Each arm of the drone is a 30 mm aluminium tube with a 1.5 mm wall, gripped at its root between two halves. The lower half exists; design the upper one. Datum: the tube's axis, at the clamp's middle.

The frame's top plate lies flat 18 mm above the axis, with 3.4 mm holes at 19 mm either way along the tube and 19.5 mm either way across it. The lower half has M3 threads on the same centres, and its top faces stop 0.4 mm below the axis. The tube has a 4 mm hole in its upper wall, 19 mm inboard of the middle, and must neither turn nor slide.

Two rotors lift with 100 N at 600 mm outboard, so the tube levers upward at the clamp's outer end. The part stays dry inside the body. 40,000 a year.

The lever sets the layout. Two jaws 38 mm apart turn the rotors' lift into 100 × 620 ÷ 38 = 1,630 N upward at the outer jaw, or about 815 N for each of its two M3 screws. That is some 160 MPa in the thread.

Each jaw is 7 mm thick and 47 mm wide, and two 3 mm rails join them; metal between the jaws would only add weight. The jaws stop 0.4 mm short of the tube's axis, so a 0.8 mm gap remains and the screws squeeze the tube, not the other half. A 3.7 mm peg under the inboard jaw enters the tube's hole and fixes both its angle and its place.

It is die-cast in A380 along the screws' direction with 1.2° of draft, so no slides are needed. The 3.4 mm screw holes are drilled in a jig.

The part in OpenSCAD (millimetres):

```openscad
// Clamp cap, drawn upside down: z = 0 is its face on the top plate, the tube's axis runs along x at z = 18, and -x is inboard.

$fn = 96;

STEM_D = 30;
CLAMP_H = 18;
CLAMP_JAW = 19;
CLAMP_BOLT = 19.5;
CLAMP_W = 47;
CLAMP_T = 7;
PEG_D = 4;
CLAMP_SCREWS = [for (x = [-CLAMP_JAW, CLAMP_JAW], y = [-CLAMP_BOLT, CLAMP_BOLT]) [x, y]];
M3_CLEAR = 3.4;
eps = 0.01;

// A round boss or hole that narrows by its draft.
module post(d, length, draft = 0) {
    cylinder(h = length, r1 = d / 2, r2 = d / 2 - length * tan(draft));
}

// A block with rounded corners that narrows by its draft.
module oblong(width, height, radius, length, draft = 0) {
    hull()
        for (x = [-1, 1], y = [-1, 1])
            translate([x * (width / 2 - radius), y * (height / 2 - radius), 0])
                post(2 * radius, length, draft);
}

// One half, standing on its plate: two jaws joined by two rails, and a peg that clocks the stem
module clamp_casting() {
    difference() {
        for (side = [1, -1]) {
            translate([side * CLAMP_JAW, 0, 0])
                oblong(CLAMP_T, CLAMP_W, 2, CLAMP_H - 0.4, 1.2);
            translate([0, side * CLAMP_BOLT, 0])
                oblong(2 * CLAMP_JAW, 3, 0.8, CLAMP_H - 3, 1.2);
        }
        translate([-2 * CLAMP_JAW, 0, CLAMP_H])
            rotate([0, 90, 0])
                post(STEM_D, 4 * CLAMP_JAW);
    }
    translate([-CLAMP_JAW, 0, 2])
        post(PEG_D - 0.1, 2.4, 5);
}

hole = M3_CLEAR;

difference() {
    clamp_casting();
    for (p = CLAMP_SCREWS)
        translate([p[0], p[1], -eps])
            post(hole, CLAMP_H + eps);
}
```
